- Closes the top of a mains-powered preamplifier and lets its heat out without a fan.
- Datum: front panel's face and the middle of the case's width.
- It lies on flanges at one level, with M3 threads at (across, back): ±130, 9.5; ±179, 59; ±179, 303; 0, 322 mm.
- The front panel's rear face is at 4 mm, the side covers' inner edges at ±190 mm and the case's rear edge at 330 mm.
- An upright partition at 209 to 210 mm back divides the inside into two warm bays. Its top, with a lip that reaches 217 mm back, stays 1.5 mm below the flanges' upper faces.
- Up to 30 W inside, room air up to 35 °C. No finger may reach in.
- Metal that can be touched must be earthed. The rear flange, with the thread at 0, 322 mm, is part of the panel that carries the mains earth's stud.
- Visible from above; comes off for service.
- 3,000 a year.

The flanges below already give a flat seat, so the lid can be a plain sheet with no folds: DC01 steel, 1 mm, turret punched and painted. It measures 378 × 325.5 mm, which leaves 0.5 mm behind the front panel and 1 mm beside each side cover.

Seven 3.6 mm holes match the M3 threads. Paint insulates the lid from the flanges, so the rear screw gets a toothed lock washer under its head, which bites through the paint and earths the lid. It must go back on after each service.

Both bays must breathe, so there are two rows of slots, one on each side of the partition. Each row has 60 slots of 16 × 3 mm, far too narrow for a finger. Together they open 120 × 46 mm², about 55 cm², of which 7 cm² lie above the partition's lip. At 5.4 mm pitch the web between slots is 2.4 mm, over twice the sheet's thickness, so it holds up under the punch. The even pitch also lets a cluster tool cut several slots at a stroke.

CAD program (FreeCAD, mm):

```python
"""Lid."""

import FreeCAD as App
import Part
from FreeCAD import Vector

DEPTH = 330
T = 1                                   # sheet thickness
LID_W, LID_Y = 378, 4.5
LID_SCREWS = [(-130, 9.5), (130, 9.5), (-179, 59), (179, 59), (-179, 303), (179, 303), (0, 322)]
VENT_COUNT, VENT_PITCH, VENT_L, VENT_W, VENT_ROWS = 60, 5.4, 16, 3, (196.5, 221)
CLEAR = 3.6


def cover_plate():
    plate = Part.makeBox(LID_W, DEPTH - LID_Y, T, Vector(-LID_W / 2, LID_Y, 0))
    screws = [Part.makeCylinder(CLEAR / 2, T, Vector(x, y, 0)) for x, y in LID_SCREWS]
    return plate.cut(screws)


def vent_slot():
    r = VENT_W / 2
    h = VENT_L / 2 - r
    wire = Part.Wire([
        Part.LineSegment(Vector(r, -h, 0), Vector(r, h, 0)).toShape(),
        Part.Arc(Vector(r, h, 0), Vector(0, h + r, 0), Vector(-r, h, 0)).toShape(),
        Part.LineSegment(Vector(-r, h, 0), Vector(-r, -h, 0)).toShape(),
        Part.Arc(Vector(-r, -h, 0), Vector(0, -h - r, 0), Vector(r, -h, 0)).toShape(),
    ])
    return Part.Face(wire).extrude(Vector(0, 0, T))


result = cover_plate()
slot = vent_slot()
for y in VENT_ROWS:
    vents = [
        slot.translated(Vector((i - (VENT_COUNT - 1) / 2) * VENT_PITCH, y, 0))
        for i in range(VENT_COUNT)
    ]
    result = result.cut(vents)

Part.show(result)
```
